We need a seat for the photo eye that reports a full pad magazine. The eye sits on top of a horizontal rail, a 50 mm square tube with a 3 mm wall and 6 mm corner radii. That rail is one of eight identical ones and has to stay undrilled.

The eye's body is 50 mm long along the rail, 40 wide and 18 high. Two M5 x 25 screws, 36 mm apart along the rail, go down through it. It weighs 50 g, and the only load is somebody knocking against it. The hall is damp, and the frame is painted as a whole. One per magazine, 40 a year.

The rail must stay plain, so the threads need a piece of their own, welded on top.

The screws are 25 mm long and the eye takes 18, which leaves 7 mm to bite. A 10 mm plate gives them full thread and keeps their tips off the rail. At 26 mm wide it sits inside the 38 mm that is flat on top of the tube, with room for a weld along each side. At 70 mm long it stands out 10 mm beyond each end of the eye, so weld beads there don't lift the body off its seat.

It is laser-cut from S235 with 4 mm corner radii, then drilled and tapped M5 twice, 36 mm apart. It is welded before painting, so the threads are masked or run through again afterwards.

The model, in CadQuery:

```python
"""Eye plate."""

import cadquery as cq

TAB_T = 10
EYE_SCREWS = (-18, 18)

result = (
    cq.Workplane("XY")
    .rect(26, 70)
    .extrude(TAB_T)
    .edges("|Z")
    .fillet(4)
    .faces(">Z")
    .workplane(origin=(0, 0, TAB_T))
    .pushPoints([(0, y) for y in EYE_SCREWS])
    .hole(5)
)
```
